A height gauge's slider must run along its upright without side play. This part fills the space between the two on one side. Heights are from the slider's middle.

- The upright's edge is hardened steel, 10 mm thick, and must not be scratched.
- The slider's wall stands 1.5 mm from that edge and is 7 mm thick. The slider is 96 mm long, and its channel is 10.1 mm deep.
- Two M3 adjusting screws come through the wall at +26 and -26 mm. Set, they must leave 20 to 30 N of side pressure in all, and no more than 0.1 mm of give.
- An M5 locking screw at +7 mm presses with up to 300 N against the upright.
- The part travels with the slider both ways and can be replaced.
- Light oil, some dust; 2,000 a year.

It has to be spring and bearing at once, so I choose phosphor bronze strip, which is kind to hardened steel. It is laser-cut and bent, 0.5 mm thick and 9.5 mm wide, to pass freely in the 10.1 mm channel.

Two humps, each spanning 29 mm, sit under the adjusting screws. They are formed 0.5 mm high, and the screws press them to 0.05 mm, which is all the give that remains. I estimate 13 N from each, to be tested. Bending is then at most 13 x 29 / 4 over a section modulus of 0.4 mm³, about 240 MPa. Each hump has a 12 mm flat top, so its flanks stay off the upright and the whole span springs.

The 23 mm between the humps lies flat on the edge, and the locking screw lands there and clamps solid metal.

Both ends turn outwards over the slider's end faces with 0.3 mm to spare, so the strip travels with it. Inside radii are two thicknesses.

The model, in OpenSCAD:

```openscad
// Slider gib.

$fn = 96;

SLIDER_L = 96;
GIB_T = 0.5;
GIB_W = 9.5;
GIB_HOOK = 4;
// the gib screws press the humps almost flat, so the slider can't cock
HUMP_Z = 26;
HUMP_SPAN = 29;
HUMP_H = 0.05;
HUMP_TOP = 12;  // a flat top keeps the hump's flanks off the beam, so it springs over its whole span
SLIDER_HOOK = (SLIDER_L + GIB_T) / 2 + 0.3;

half = [
    [0, HUMP_Z - HUMP_SPAN / 2],
    [HUMP_H, HUMP_Z - HUMP_TOP / 2],
    [HUMP_H, HUMP_Z + HUMP_TOP / 2],
    [0, HUMP_Z + HUMP_SPAN / 2],
    [0, SLIDER_HOOK],
    [GIB_HOOK, SLIDER_HOOK]
];
SLIDER_GIB = concat(
    [for (i = [len(half) - 1 : -1 : 0]) [half[i][0], -half[i][1]]],
    half
);

function heading(a, b) = atan2(b[1] - a[1], b[0] - a[0]);
function normal(angle) = [-sin(angle), cos(angle)];

// Arc around the corner b of a path a-b-c, shifted sideways by shift
function bend(a, b, c, radius, shift) =
    let (
        from = heading(a, b),
        turn = heading(b, c) - from,
        r = sign(turn) * radius,
        n0 = normal(from),
        n1 = normal(from + turn),
        centre = b + r * (n0 + n1) / (1 + n0 * n1),
        steps = ceil(abs(turn) * $fn / 360)
    )
    [for (i = [0 : steps]) centre + (shift - r) * normal(from + turn * i / steps)];

// Path with rounded corners, shifted sideways by shift
function side(points, radius, shift) =
    let (last = len(points) - 1)
    concat(
        [points[0] + shift * normal(heading(points[0], points[1]))],
        [for (i = [1 : last - 1])
            each bend(points[i - 1], points[i], points[i + 1], radius, shift)],
        [points[last] + shift * normal(heading(points[last - 1], points[last]))]
    );

module gib(points, thickness, width) {
    radius = 2.5 * thickness;
    left = side(points, radius, thickness / 2);
    right = side(points, radius, -thickness / 2);
    linear_extrude(height = width, center = true)
        polygon(concat(left, [for (i = [len(right) - 1 : -1 : 0]) right[i]]));
}

gib(SLIDER_GIB, GIB_T, GIB_W);
```
